Please design the scrubbing sleeve for one half of a pool robot's front brush. It turns at 58 rpm, both ways, and wipes tiles, liner and concrete under water.

- Its axis is 52 mm above the floor. The bay round it leaves a radius of 55 mm.
- Two plastic cores are pushed in from the ends, and only one is driven. Their end flanges, 74 mm across, stand 125 mm apart.
- Each core is 65 mm across at its flange and 63.8 mm at its inner end.
- Each has four keys at 90°, running 45 mm in from the flange. They are 3.1 mm wide and reach radius 33.3 there, and taper to 2.2 mm and radius 32.9 at their inner ends.

Scrubbing takes up to 0.3 N m. A jam can bring 2 N m, and the sleeve must not slip then. It wears, so it has to come off its cores by hand. Two per robot, 120,000 a year.

EPDM lasts in chlorinated water and flexes without marking a liner. The sleeve is pressed round a core pin, in mould segments that open outward.

It is a tube, 64 mm inside and 3 mm thick, so it stretches by 0.5 mm a side at the flanges and grips there. Four grooves, 3.2 mm wide and 1.4 mm deep, take the keys. In a jam each carries 2 / (4 x 0.033) = 15 N, so nothing depends on friction.

Twenty-four fins stand 17.6 mm high and thin from 1.9 mm at the root to 1 mm at the tip, so they bend along most of their height and not just at the root. As moulded they reach radius 52.6, which is 0.6 mm past the floor and 2.4 mm inside the bay. That is a light touch, and a sleeve at the low end of its tolerance may barely wipe. Near the flanges the stretched tube carries the fins about 0.5 mm farther out, to 1.1 mm past the floor and 1.9 mm inside the bay. Four slits of 1.2 mm divide each fin into five, which bend separately over joints and bumps.

CAD program (CadQuery, mm):

```python
"""Brush sleeve."""

import cadquery as cq

BRUSH_R, SLEEVE_R, CORE_R, FINS = 52.6, 35, 32, 24  # as moulded, the fins reach 0.6 past the floor
BRUSH_FROM = 6
BRUSH_TO = 131
SLITS = (17, 46.5, 76, 105.5)
KEYS = 4


def make_brush_sleeve():
    """Built along Z from its inner end. BRUSH_FROM, BRUSH_TO and SLITS are distances from the middle of the robot."""
    length = BRUSH_TO - BRUSH_FROM
    cuts = [0, *(x - BRUSH_FROM + side for x in SLITS for side in (-0.6, 0.6)), length]
    fin = [(SLEEVE_R - 0.5, -0.95), (BRUSH_R, -0.5), (BRUSH_R, 0.5), (SLEEVE_R - 0.5, 0.95)]
    sleeve = cq.Workplane("XY").circle(SLEEVE_R).circle(CORE_R).extrude(length)
    for z0, z1 in zip(cuts[::2], cuts[1::2]):
        blade = cq.Workplane("XY", origin=(0, 0, z0)).polyline(fin).close().extrude(z1 - z0).val()
        blades = cq.Workplane("XY").polarArray(0, 0, 360, FINS).eachpoint(lambda loc: blade.moved(loc))
        sleeve = sleeve.union(blades)
    keys = cq.Workplane("XY").polarArray(CORE_R + 0.2, 0, 360, KEYS).rect(2.4, 3.2).extrude(length)
    return sleeve.cut(keys)


result = make_brush_sleeve()
```
